- Near a turbopump's outlet, fixed blade rows stand between spinning discs and hinder gas from returning. This is half of one such row; ten are needed per pump, 6,000 a year.
- Heights are from the ring that it rests on.
- Discs: the lower one ends at −1.25 mm, the upper one starts at 4.75. Both are solid out to 74 mm radius and bladed from there to 108. They turn clockwise from above, upper blade edges leading.
- The rotor is in place first, in one piece, so each row must go in from the sides.
- Rings above and below grip it outside 109 mm radius, in a 224 mm recess.
- Venting air pushes on it along the axis; it must not touch a disc. The pump is vented gently.
- Vacuum with process gas.

At 6,000 a year with 24 vanes each, milling would mean 144,000 vanes. Stamping cuts and bends them from 0.91 mm sheet. Aluminium 5052-H32 is soft enough to bend without cracking.

Each vane is cut free on three sides and bent up 20° from a spoke 2.5 mm wide, leaning against the rotor's blades. Its chord grows from 5.8 to 7.7 mm, so the row is 7.7 × sin 20° + 0.91 × cos 20° = 3.5 mm high and leaves 1.25 mm to either disc.

The flat inner band starts at 64 mm radius. It overlaps the solid part of the lower disc by 10 mm, which leaves gas only a long, low gap to return through.

The outer band is gripped from 109 to 111.85 mm. Two 3 mm pilot holes locate the sheet between strokes. Halves stand 0.3 mm apart.

Thin sheet bends: about 40 hPa across the row would push it onto a disc (estimate, to be tested), so it relies on gentle venting.

The model, in FreeCAD:

```python
"""Outlet stator half."""

import FreeCAD as App
import Part
from FreeCAD import Vector
from math import cos, radians, tan

RIM_R = 112
SHEET_T, SHEET_BORE_R, SPOKE_W, VANE_RISE, VANE_PITCH, VANES = 0.91, 64, 2.5, 20, 7.25, 24
VANE_ROOT, VANE_TIP, VANE_SLOT = (75, 5.8), (106.5, 7.7), 1  # radius and chord; the slot that frees a vane
VANE_ANGLES = [90 + VANE_PITCH * (k - VANES / 2) for k in range(VANES)]
SPLIT, PILOT_D, PILOTS = 0.3, 3, [(-66, 20), (66, 20)]


def around(shape, angles):
    return [shape.rotated(Vector(0, 0, 0), Vector(0, 0, 1), a) for a in angles]


def plate(points):
    """A flat piece of the sheet's thickness, on XY."""
    outline = [Vector(x, y, 0) for x, y in points]
    return Part.Face(Part.makePolygon(outline + outline[:1])).extrude(Vector(0, 0, SHEET_T))


def vane_window():
    """The opening between two spokes, of which the first lies along x."""
    inner, outer = VANE_ROOT[0] - VANE_SLOT, VANE_TIP[0] + VANE_SLOT
    far = [(x, x * tan(radians(VANE_PITCH)) - SPOKE_W / 2 / cos(radians(VANE_PITCH))) for x in (inner, outer)]
    return [(inner, SPOKE_W / 2), *far, (outer, SPOKE_W / 2)]


vane = plate([(VANE_ROOT[0], 0), (VANE_TIP[0], 0), VANE_TIP, VANE_ROOT])
vane.Placement = App.Placement(Vector(0, SPOKE_W / 2, 0), App.Rotation(Vector(1, 0, 0), VANE_RISE))

half = Part.makeCylinder(RIM_R - 0.15, SHEET_T)
half = half.cut(Part.makeCylinder(SHEET_BORE_R, SHEET_T))
half = half.common(Part.makeBox(2 * RIM_R, RIM_R, SHEET_T, Vector(-RIM_R, SPLIT / 2, 0)))
pilots = [Part.makeCylinder(PILOT_D / 2, SHEET_T, Vector(x, y, 0)) for x, y in PILOTS]
half = half.cut(pilots + around(plate(vane_window()[::-1]), VANE_ANGLES))
half = half.multiFuse(around(vane, VANE_ANGLES)).removeSplitter()

result = half
Part.show(result)
```
